Customers will open this door by hand, without tools, each time they swap the quadcopter's battery. Measure from the floor under the craft's centre, x to the rear.

The body's opening runs from x -32.85 to 23.15 over its full width, 36 mm in the middle and 25 at the front. The body's floor lies between z 15.7 and 16.6. Its side walls, 1.1 mm thick, end at z 16.3 above the opening, and the door closes against them. At the rear, a notch 9.4 mm wide runs on to x 26.85, with free height up to z 23.9. Behind it, a half-round recess through the floor, 5 mm wide, reaches x 29, so that a nail can push the latch forward. Four lugs at x ±12 have their undersides at z 18.7 beyond 14.2 mm off the centre line; nearer in, they and their screws hang down to z 17.2.

The cell, 42 × 20.5 × 8.2 mm and centred at x 0.9, rests on the door at z 16.3 and warms up in flight. Its plug lies ahead of it. A flat fall of half a metre throws the cell on the door with an estimated 28 N, and the door must stay shut. We need 30,000 a year.

Frequent opening and a hard knock from the cell pull in opposite directions: the latch must be soft to the thumb yet not slip under load. The door is a 0.9 mm ABS plate, injection moulded with its spring in one piece.

Two tabs at the front reach 1.45 mm over the body's floor. At the rear a U-shaped latch, 9 mm wide with legs 1.1 mm thick, rises to z 23.6; folding the spring gives it length in a short notch. Its barb overlaps the floor's edge by 0.75 mm on either side of the nail's recess and is raked, so that it bears on its tip and doesn't cam out. I expect it to free at about 10 N; a drop test must confirm that it holds.

A rim 2.25 mm high passes 0.15 mm under the lugs and stiffens the plate, which still bows 2 to 3 mm when the cell strikes with 28 N. Seven slots let air to the cell. A low rib gives the thumb grip, and notches in the edges take a nail.

The part in CadQuery (millimetres):

```python
"""Battery door."""

import math
import cadquery as cq

WALL, DRAFT, PLAY = 0.9, 1, 0.15  # mouldings hold 0.1
LEFT, RIGHT = -1, 1
HULL = [(-40.5, 8.5, 5), (-22, 18, 18), (22, 18, 18), (37.5, 9.7, 5)]
BELLY_Z = 15.7
DOOR_Z = 15.4
DOOR_X1, NOTCH_X, GRIP_X, GRIP_H = 23, 20.3, -22.3, 0.3
DOOR_X0 = -32.7
DOOR_TAB_W = 3
DOOR_TAB_Y = 8
DOOR_LATCH_W, DOOR_LATCH_T, DOOR_LATCH_TOP, DOOR_LATCH_X, DOOR_BARB, DOOR_BARB_RAKE = 9, 1.1, 23.6, 26.7, 0.9, 0.4
DOOR_SLOTS, DOOR_SLOT_PITCH, DOOR_RIM_INSET = 7, 5, 1.6
CELL_X = 0.9
BOSS_Z = 19.7
LUG_T = 1


def block(x0, x1, width, z0, z1, draft=DRAFT, y=0):
    """A block that is x0 to x1 long and so wide at z0, and narrows toward z1."""
    return cq.Workplane("XY", origin=((x0 + x1) / 2, y, z0)).rect(x1 - x0, width).extrude(z1 - z0, taper=draft)


def fin(profile, width, z0, z1, draft=DRAFT):
    """A side profile of (x, z), so wide at z0 and narrowing toward z1."""
    body = cq.Workplane("XZ").polyline(profile).close().extrude(width, both=True)
    return body.intersect(block(-60, 60, width, z0, z1, draft))


def plan(corners, inset):
    """An outline symmetric about y = 0, from its corners (x, half width, radius)."""
    points = [(x, -y, 0) for x, y, _ in corners] + [(x, y, 0) for x, y, _ in corners[::-1]]
    outline = cq.Wire.makePolygon([cq.Vector(*p) for p in points], close=True)
    for x, y, radius in corners:
        pair = [v for v in outline.Vertices() if math.hypot(v.X - x, abs(v.Y) - y) < 1e-4]
        outline = outline.fillet2D(radius, pair)
    return outline.offset2D(-inset)[0]


def hull_body(inset, z0, z1, draft=DRAFT):
    """The hull's plan, set in at z0 and narrowing toward z1."""
    start = plan(HULL, inset).moved(cq.Location((0, 0, z0)))
    end = plan(HULL, inset + abs(z1 - z0) * math.tan(math.radians(draft))).moved(cq.Location((0, 0, z1)))
    return cq.Workplane(obj=cq.Solid.makeLoft([start, end], True))


def make_door():
    """The belly's floor under the cell and its plug: two tabs at the front, a U-shaped spring latch at the rear."""
    top, catch, x, tip, t, crest = DOOR_Z + WALL, BELLY_Z + WALL + PLAY, DOOR_X1 - 0.25, DOOR_LATCH_X, DOOR_LATCH_T, DOOR_LATCH_TOP
    bow, rim, back = crest - 1.2 * t, BOSS_Z - LUG_T - PLAY, DOOR_X1 - WALL
    post = [(DOOR_X0 + 0.1, catch), (DOOR_X0 + 0.1, top - 0.2), (DOOR_X0 + 1.3, top - 0.2), (DOOR_X0 + 1.25, catch + WALL)]
    door = (
        hull_body(0.3, top, DOOR_Z, 2)
        .edges("<Z")
        .fillet(0.5)
        .intersect(block(DOOR_X0, DOOR_X1, 50, DOOR_Z - 1, top + 1, 0))
    )
    # A rim runs from each tab along the side, under the belly's lugs, and across to the latch, where it leads the cell in. It stiffens the door for a hard landing
    tray = (
        hull_body(DOOR_RIM_INSET + WALL + 0.08, top, rim, -DRAFT)
        .intersect(fin([(DOOR_X0 - 1, top), (back, top), (back + 0.03, rim - 0.6), (back + 0.35, rim), (DOOR_X0 - 1, rim)], 50, top, rim))
        .edges("<Z")
        .fillet(WALL / 2)
    )
    door = door.union(
        hull_body(DOOR_RIM_INSET, top, rim)
        .intersect(block(DOOR_X0 + 0.1, DOOR_X1, 50, top, rim))
        .cut(tray)
    )
    # A grip rib across it, and nail notches in its edges
    door = door.union(block(GRIP_X - 0.5, GRIP_X + 0.5, 2 * HULL[1][1] - 3, DOOR_Z + 0.1, DOOR_Z - GRIP_H, 15))
    for side in (LEFT, RIGHT):
        door = door.cut(block(NOTCH_X - 0.5, NOTCH_X + 0.5, 4, DOOR_Z, top, 0, side * HULL[1][1]))
    # Slots that cool the cell
    door = door.cut(
        cq.Workplane("XY", origin=(CELL_X, 0, DOOR_Z))
        .rarray(DOOR_SLOT_PITCH, 1, DOOR_SLOTS, 1)
        .slot2D(13, 1.8, 90)
        .extrude(WALL)
    )
    # Latch and tabs; each tab's post reaches out to the rim. The barb is raked, so that it bears with its tip and doesn't cam out when the latch leans under load
    door = door.union(
        fin([(x, DOOR_Z), (x + t, DOOR_Z), (x + t + 0.15, bow - 0.45), (x + t + 0.6, bow), (tip - t - 0.6, bow), (tip - t - 0.15, bow - 0.45), (tip - t, DOOR_Z), (tip, DOOR_Z),
             (tip, catch + DOOR_BARB_RAKE), (tip + DOOR_BARB, catch), (tip + DOOR_BARB, catch + 0.3), (tip, catch + 2.2), (tip - 0.1, crest - t), (tip - 1.1, crest), (x + 1.1, crest), (x + 0.15, crest - t)],
            DOOR_LATCH_W, DOOR_Z, crest)
    )
    for side in (LEFT, RIGHT):
        tab = fin([*post, (DOOR_X0 - 1.6, catch + WALL), (DOOR_X0 - 1.6, catch + 0.3), (DOOR_X0 - 1, catch)], DOOR_TAB_W, DOOR_Z, BOSS_Z)
        reach = fin([*post, (DOOR_X0 + 0.12, catch + WALL)], DOOR_TAB_W - 0.6, DOOR_Z, BOSS_Z)
        door = door.union(tab.translate((0, side * DOOR_TAB_Y, 0)))
        door = door.union(reach.translate((0, side * (DOOR_TAB_Y + DOOR_TAB_W / 2), 0)))
    return door


result = make_door()
```
